Inside the upper die of a badge press, this piece pushes the button's face down. Heights are measured down from the ram's flat underside.
- The ram has a centring seat 10 mm wide and 2.3 mm deep, with an M5 thread beyond it. A shim ring round the centring, 0 to 1 mm thick and normally 0.5, sets the height.
- The fixing is an M5 x 25 cap screw, reaching 8 mm past the underside.
- A loose die ring hangs from this piece and slides up it by as much as 12 mm. Its bore is 28.5 mm above and 31.8 mm below a step that hangs 22 mm down.
- The button's edge must be pressed at 27.45 mm. Its face domes 2 mm beyond the edge.
- Load 2.5 kN.
- 1,500 a year.

The die ring hangs and slides on this piece, so the two diameters that fit it matter most. Head and neck are 31.73 and 28.43 mm, 0.07 mm under the ring's bores before plating. The shoulder between them, 5.45 mm above the rim, carries the ring. Neck, head and a 9.96 mm centring spigot are turned in one chucking from free-cutting steel, so they share one axis. The forming face follows, then brass plating.

The spigot is 2 mm high. With any shim from 0 to 1 mm it stays in its seat and never reaches the bottom.

The face is dished 2 mm deep to match the button, so the rim presses the edge while the dish backs the dome. Both edges of the rim are rounded, to spare the film. So is the mouth of the screw's recess, to 0.5 mm: left sharp, its edge would bear on the film round the middle of the dome and could mark it.

The screw goes in from the face. Its head sits in a 9.5 mm recess, 10.45 mm deep, well clear of the button. The price is that the middle of the dome has no backing there.

The model, in FreeCAD:

```python
"""Plug. The origin is the plane of its rim; the dish backs the button's face."""

import math
import FreeCAD as App
import Part
from FreeCAD import Vector

M4 = 4
M5 = 5
M6 = 6
CLEAR = {M4: 4.5, M5: 5.5, M6: 6.6}
SLIP = 0.07  # play of the die rings, before plating
EDGE = 0.5
BASE_T = 8
POST_X = 47
POST_H = 104
CROWN_H = 25
CROWN_Z = BASE_T + POST_H
PIVOT_Z = CROWN_Z + CROWN_H / 2
RAM_H = 19
RAM_Z = CROWN_Z - RAM_H
ROLLER_Z = 105.5
ROLLER_D = 12
PLUG_SCREW_L = 25
PLUG_SCREW_IN = 8
REGISTER_D = 10
REGISTER_H = 2
SHIM_T = 0.5  # round the plug's spigot; 0 to 1 sets the shut height, so that the button is just closed as the lever stops
CAM_R, CAM_E = 19, 13
TABLE_T = 6
TABLE_Z = BASE_T + TABLE_T
SHIFTER_D = 6
SHIFTER_L = 47
BLOCK_H = 25
SHIFTER_Z = TABLE_Z + BLOCK_H
STOP = Vector(POST_X + SHIFTER_D / 2, PIVOT_Z - SHIFTER_Z - SHIFTER_L, 0)
LEVER_DOWN = math.atan(STOP.y / STOP.x) - math.asin((CAM_E + CAM_R) / STOP.Length)
STROKE = round((CAM_E + CAM_R + ROLLER_D / 2) / math.cos(LEVER_DOWN) - (PIVOT_Z - ROLLER_Z), 1)
BUTTON_BORE = 31.8
BACK_BORE = 29.4
BUTTON_EDGE, BUTTON_DOME = 2.7, 2  # heights of the closed button's rolled edge and of the dome above it
RING_FLOOR = 34
CRIMP_TRAVEL = 3
BEVEL_D = 32.2
BEVEL_FOOT = RING_FLOOR - (BEVEL_D - BACK_BORE) / 2
CURL_Z = BEVEL_FOOT - CRIMP_TRAVEL - 0.05  # height above the table of the lower die's land, which turns the shell's rim under
UPPER_TOP = 81
NECK_BORE, NECK_H = 28.5, 10
DISH_D, DISH_BLEND, RIM_R, PLUG_BORE = 30.4, 2, 0.3, 9.5  # the plug's face
MOUTH_R = 0.5  # rounds the mouth of the screw's recess, which bears on the film
PLUG_Z = TABLE_Z + CURL_Z + BUTTON_EDGE + STROKE  # at the lever's stop its rim stands one button's edge above the land
PLUG_H, PLUG_HEAD = RAM_Z - SHIM_T - PLUG_Z, UPPER_TOP - NECK_H - PLUG_Z
PLUG_SEAT = PLUG_H + SHIM_T + PLUG_SCREW_IN - PLUG_SCREW_L

head, neck, spigot = (BUTTON_BORE - SLIP) / 2, (NECK_BORE - SLIP) / 2, (REGISTER_D - 0.04) / 2
top = PLUG_H + REGISTER_H
dish_r = ((DISH_D / 2) ** 2 + BUTTON_DOME ** 2) / (2 * BUTTON_DOME)
half = math.atan(BUTTON_DOME / (DISH_D / 2))  # half the angle of the dish's arc


def face_edges(shape, radius):
    """The round edges of the plug's face at this radius."""
    return [
        e
        for e in shape.Edges
        if all(
            v.Z < BUTTON_DOME and abs(math.hypot(v.X, v.Y) - radius) < 1e-3
            for v in e.Vertexes
        )
    ]


dish = Part.Arc(
    Vector(0, 0, BUTTON_DOME),
    Vector(dish_r * math.sin(half), 0, BUTTON_DOME - dish_r * (1 - math.cos(half))),
    Vector(DISH_D / 2, 0, 0),
).toShape()
outline = Part.makePolygon([
    Vector(DISH_D / 2, 0, 0),
    Vector(head, 0, 0),
    Vector(head, 0, PLUG_HEAD),
    Vector(neck, 0, PLUG_HEAD),
    Vector(neck, 0, PLUG_H - EDGE),
    Vector(neck - EDGE, 0, PLUG_H),
    Vector(spigot, 0, PLUG_H),
    Vector(spigot, 0, top - EDGE / 2),
    Vector(spigot - EDGE / 2, 0, top),
    Vector(0, 0, top),
    Vector(0, 0, BUTTON_DOME),
])
profile = Part.Face(Part.Wire([dish] + outline.Edges))
plug = profile.revolve(Vector(0, 0, 0), Vector(0, 0, 1), 360)

plug = plug.makeFillet(DISH_BLEND, face_edges(plug, DISH_D / 2))
plug = plug.makeFillet(RIM_R, face_edges(plug, head))

down = Vector(0, 0, -1)
plug = plug.cut(Part.makeCylinder(PLUG_BORE / 2, PLUG_SEAT, Vector(0, 0, PLUG_SEAT), down))
plug = plug.cut(Part.makeCylinder(CLEAR[M5] / 2, top + 1, Vector(0, 0, top + 1), down))
plug = plug.makeFillet(MOUTH_R, face_edges(plug, PLUG_BORE / 2))  # the dish's inner edge

result = plug
Part.show(result)
```
